When the drone is folded, two arm tubes lie along each side of the frame, one above the other. Design the bracket that holds both, so that they don't swing in the van.

Measure from the middle of the side member's outer face, which is flat and 76 mm high. It has M4 threads 24 mm above and below, 19 mm fore and aft. The 40 mm tubes pass 104 mm out, one 70 mm above and one 70 mm below, slanting about 14° to the frame's length. Each snaps into a rubber liner, 50 mm outside and 8 mm long, which is glued into the bracket. The tubes come in from outside, 12° from level, the upper from above and the lower from below.

Allow 100 N in any direction on each tube. No tube may touch anything hard. It gets spray and sun. We need 1,000 a year.

A bracket that reaches 104 mm out and holds two tubes would take a lot of milling in metal. At 1,000 a year one moulding in glass-filled nylon does it, with both jaws on a common spine.

Stiffness comes from its section. It is 20 mm deep, with a 3 mm rim round a 2.6 mm web and a lattice of 1.8 mm ribs, so no wall is thick enough to sink badly. The mould parts through the web, and the pockets have 1° of draft to either side.

The jaws are bored 50 mm for the liners, with mouths 49 mm wide turned 12° to meet the tubes. Even at the jaw's edges the slanting tube stays about 2 mm clear of the nylon.

The foot is 4 mm thick, 52 mm long and 74 mm high. With both tubes pulling along the frame, 2 × 100 N × 0.104 m is 21 N m. Over the 38 mm between the screws, that is about 270 N for each of the two on the pulled side. Pulling across the frame, square to the 125 mm from the foot's middle to each jaw, they make 25 N m. Over the 48 mm between the upper and lower screws, that is about 260 N each. The worst case is a slant between the two, which puts √(270² + 260²), about 375 N, on one corner screw. That is well within an M4.

The model, in CadQuery:

```python
"""Arm clip."""

import math
import cadquery as cq

FRAME_Z = 456
FRAME_X = 200
FRAME_H = 76
BOLT_ROWS = (14, 62)
CLEAR = {3: 3.4, 4: 4.5, 5: 5.5, 6: 6.6}  # clearance holes
DRAFT = 1
ARM_Z, ARM_ANGLES, HINGE_R = FRAME_Z + FRAME_H / 2, (-45, -135, 45, 135), 385
HINGE_TILT = 18
FOLD = 131
PIN_X = 12
JAW_R, JAW_OUT, JAW_MOUTH, JAW_GAP, CLIP_T = 25, 36, 12, 49, 20
CLIP_FOOT, CLIP_BOLT_Y, CLIP_RIM, CLIP_WEB, CLIP_RIB = (4, 52), 19, 3, 2.6, 1.8
CLIP_RIBS = [((2, 0), (30, 0)), ((2, 14), (83, 55)), ((15, 29.5), (80, 78)), *(((27 + 9 * k, 14 + 3.6 * k), (9 + 10.4 * k, 37 + 10 * k)) for k in range(6))]
JAW_RIBS = (100, 120, 140, 240, 260, 280)
SIDES = (1, -1)


def sin(degrees):
    return math.sin(math.radians(degrees))


def cos(degrees):
    return math.cos(math.radians(degrees))


MID_H = FRAME_H / 2
ARMS = [cq.Location((0, 0, ARM_Z), (0, 0, 1), a) for a in ARM_ANGLES]  # front left, front right, rear left, rear right
HINGES = [arm * cq.Location(cq.Plane((HINGE_R, 0, 0), (0, cos(roll), sin(roll)), (1, 0, 0)))
          for arm, roll in zip(ARMS, (HINGE_TILT, 180 - HINGE_TILT, 180 + HINGE_TILT, -HINGE_TILT))]
FOLDED_ARM = cq.Plane(HINGES[0] * cq.Location((PIN_X, 0, 0), (0, 1, 0), FOLD) * cq.Location((-PIN_X, 0, 0)))
JAW = FOLDED_ARM.origin - FOLDED_ARM.zDir * (FOLDED_ARM.origin.y / FOLDED_ARM.zDir.y)  # where a folded arm passes the frame's middle
JAW_AT = (JAW.x - FRAME_X, JAW.z - ARM_Z)


def from_jaw(angle, length, side=1):
    """The middle of a bar that starts at the jaw's centre and runs out at angle."""
    x, z = JAW_AT
    return cq.Location((x, side * z, 0), (0, 0, 1), side * angle) * cq.Location((length / 2, 0, 0))


def arm_clip_outline():
    x, z = JAW_AT
    half = [(27, 14), (x - 26, z - 36), (x + 16, z - 32), (x + 18, z - 20), (x + 8, z + 28), (x + 6, z + JAW_OUT + 1), (x - 24, z + JAW_OUT - 2), (8, MID_H - 2), (0, MID_H - 2)]
    other_half = [(px, -py) for px, py in reversed(half)]
    return (
        cq.Sketch()
        .polygon([*half, *other_half, half[0]])
        .push([(x, side * z) for side in SIDES])
        .circle(JAW_R, mode="s")
        # the way in for a folded tube, square to the hinge's pin
        .push([from_jaw(JAW_MOUTH, 60, side) for side in SIDES])
        .rect(60, JAW_GAP, mode="s")
        .reset()
    )


def arm_clip_cells():
    """The pockets between the lattice of ribs."""
    rim = arm_clip_outline().wires().val().offset2D(-CLIP_RIM, "intersection")[0]
    cells = (
        cq.Sketch()
        .face(rim)
        .push([(0, -200)])
        .rect(400, 400, mode="s")
        .reset()
        .rect(2 * CLIP_FOOT[0], 200, mode="s")
    )
    for (x0, y0), (x1, y1) in CLIP_RIBS:
        cells = cells.push([((x0 + x1) / 2, (y0 + y1) / 2)]).slot(
            math.hypot(x1 - x0, y1 - y0), CLIP_RIB, angle=math.degrees(math.atan2(y1 - y0, x1 - x0)), mode="s"
        )
    cells = cells.push([from_jaw(a, 50) for a in JAW_RIBS]).rect(50, CLIP_RIB, mode="s").reset().clean()
    return [cell for cell in cells.faces().vals() if cell.Area() > 10]


def arm_clip_blank():
    """Two jaws on one spine, drawn with z along the drone: the upper takes the front arm, the lower the rear arm."""
    foot = (
        cq.Workplane("XY")
        .center(CLIP_FOOT[0] / 2, 0)
        .rect(CLIP_FOOT[0], FRAME_H - 2)
        .extrude(CLIP_FOOT[1] / 2, taper=0.5)
    )
    blank = cq.Workplane("XY").placeSketch(arm_clip_outline()).extrude(CLIP_T / 2, taper=DRAFT).union(foot)
    depth = (CLIP_T - CLIP_WEB) / 2
    for cell in arm_clip_cells():
        top = cell.outerWire()
        floor = top.offset2D(-depth * math.tan(math.radians(DRAFT)), "intersection")[0]
        pocket = cq.Solid.makeLoft([
            top.moved(cq.Location((0, 0, CLIP_T / 2))),
            floor.moved(cq.Location((0, 0, CLIP_WEB / 2))),
        ])
        blank = blank.cut(cq.Compound.makeCompound([pocket, pocket.mirror("XZ")]))
    return blank.mirror("XY", union=True)


result = (
    arm_clip_blank()
    .copyWorkplane(cq.Workplane("YZ", origin=(CLIP_FOOT[0], 0, 0)))
    .pushPoints([(z - MID_H, i * CLIP_BOLT_Y) for z in BOLT_ROWS for i in SIDES])
    .hole(CLEAR[4], CLIP_FOOT[0] + 1)
)
```
